A polishing head's base must tilt to follow the pad, yet be held sideways. This part joins it to the central rod. Heights are from the base's seat, down being negative; the pad is at -23.5 mm.

The base offers a round register, 100.1 mm across and 2.5 mm deep, six M4 threads at 45.5 mm radius, and an O-ring at 40.5 mm. The rod ends in a foot 76 mm across and 4 mm thick, its top at -0.5 mm, with an 8 mm spigot 5 mm long, an 8 x 1.5 mm O-ring round the spigot's root and four M3 screws at 9.5 mm radius. Air passes down through the spigot and has to come out below.

Tilt is 0.75° each way, limited by the foot, which needs 0.5 mm below it as well. The pad drags with 750 N, so put the pivot as low as you can. Along the axis come 185 N of friction and, while polishing, 40 kPa. A plate below rises to -13.5 mm. 400 a year.

The low pivot asks for a cup: a flange on the base, a wall going down, and a thin floor that bends. At 12.5 mm deep it stays 1 mm clear of the plate, and the floor's middle is 11.4 mm above the pad, so the drag tips the base with only 8.6 N m.

The floor is 0.8 mm thick between a hub of 12.5 mm radius and the wall at 36 mm. Sideways it is stiff: 750 N over the hub's edge is about 24 MPa. Taken as a ring-shaped plate, 185 N bends it with about 195 MPa, the air adds up to 55 and 0.75° of tilt about 520, together 770. I use 17-4PH bar, bought aged, with 1,000 MPa of yield, and 1 mm radii at the floor's roots. Fatigue is to be tested, and so is the sag, which takes up some of the foot's play. By the formula for a ring-shaped plate, 185 N would sag a 0.6 mm floor by 0.33 mm and the air by 0.13, and with only the 0.5 mm of play that 0.75° takes, less than 0.1° would be left under load. At 0.8 mm the two sag the floor by 0.19 mm, and the foot has 0.7 mm of play above and below, which leaves 0.51 mm for the tilt. For this I ask the rod's designer to take the foot 0.2 mm lower, its top at -0.7 mm, on a shank longer by as much. Unloaded, the foot stops the tilt only at 1.06°, which bends the floor with about 730 MPa and for which the head must have room.

A ledge 0.7 mm below the hub's top catches the foot. The cup is turned, its well milled, the holes drilled.

The part in CadQuery (millimetres):

```python
"""Flexure. Z points up from the cup's underside, which is 12.5 mm below the base's seat."""

from math import cos, radians, sin
import cadquery as cq


def polar(r, angle):
    return (r * cos(radians(angle)), r * sin(radians(angle)))


def circle(r, n, start=0):
    return [polar(r, start + 360 * k / n) for k in range(n)]


PITCH = {3: 0.5, 4: 0.7, 5: 0.8, 12: 1}
CLEAR = {3: 3.4, 4: 4.5, 5: 5.5}
SEAL_DEPTH = 1.2  # seats of the O-rings of 1.5 cord
WEAR_T = 4.8
GLUE = 0.2
BACKING_T = 11
EDGE_T = 5
BACKING_Z = WEAR_T + GLUE
EDGE_Z = BACKING_Z + BACKING_T
BASE_Z = EDGE_Z + EDGE_T
TILT = 0.75
FOOT_R = 38
FOOT_T = 4
HUB_R = 12.5
HUB_SEAL_R = 5.8
SPIGOT_R = 4
ROD_SCREWS, HUB_THREAD = circle(9.5, 4), 5.5
FLEXURE_Z, FLEXURE_R, FLEXURE_T, FLEXURE_WEB, WELL_R, CUP_R, REGISTER_H = 11, 50, 6, 0.8, 36, 41, 2.5
FLEXURE_SCREWS = circle(45.5, 6)
WEB_ROOT = 1
FLEXURE_H = BASE_Z + REGISTER_H - FLEXURE_Z
WEB_SAG = 0.2  # under friction and air, rounded up
FOOT_PLAY = round(FOOT_R * sin(radians(TILT)) + WEB_SAG, 2)  # above and below the rod's foot; it limits the web's tilt and its lift
HUB_H = FLEXURE_H - FOOT_PLAY - FOOT_T


def turned(corners):
    """A solid turned about Z from (r, z) corners."""
    return cq.Workplane("XZ").polyline(corners).close().revolve(360, (0, 0, 0), (0, 1, 0))


def holes(body, points, d, z, depth):
    """Holes downward from height z."""
    top = cq.Workplane("XY", origin=(0, 0, z))
    return body.copyWorkplane(top).pushPoints(points).hole(d, depth)


def tapped(body, points, size, z, depth):
    body = holes(body, points, size, z, depth)
    return holes(body, points, size - PITCH[size], z, depth + 2 * PITCH[size])


FOOT_LEDGE_H = HUB_H - FOOT_PLAY
FLEXURE = [(SPIGOT_R, 0), (CUP_R, 0), (CUP_R, FLEXURE_H - FLEXURE_T), (FLEXURE_R, FLEXURE_H - FLEXURE_T), (FLEXURE_R, FLEXURE_H),
           (FOOT_R + FOOT_PLAY, FLEXURE_H), (FOOT_R + FOOT_PLAY, HUB_H), (HUB_SEAL_R, HUB_H), (HUB_SEAL_R, HUB_H - SEAL_DEPTH), (SPIGOT_R, HUB_H - SEAL_DEPTH)]
WELL = [(HUB_R, HUB_H), (HUB_R, FLEXURE_WEB), (WELL_R, FLEXURE_WEB), (WELL_R, FOOT_LEDGE_H),
        (FOOT_R + FOOT_PLAY, FOOT_LEDGE_H), (FOOT_R + FOOT_PLAY, HUB_H)]

# Its thin web lets the base tilt, and lies low so that the pad's drag tips the base little
flexure = (
    turned(FLEXURE)
    # both ends of the cup's wall
    .edges("%CIRCLE").filter(lambda e: abs(e.radius() - CUP_R) < 1e-6).fillet(0.5)
    # mouth of the bore
    .faces("<Z").edges(cq.selectors.RadiusNthSelector(0)).fillet(0.5)
    # rim
    .faces(">Z").edges(cq.selectors.RadiusNthSelector(-1)).fillet(0.6)
)
well = turned(WELL).faces("<Z").edges().fillet(WEB_ROOT)
flexure = flexure.cut(well)
flexure = holes(flexure, FLEXURE_SCREWS, CLEAR[4], FLEXURE_H, FLEXURE_T)
flexure = tapped(flexure, ROD_SCREWS, 3, HUB_H, HUB_THREAD)

result = flexure
```
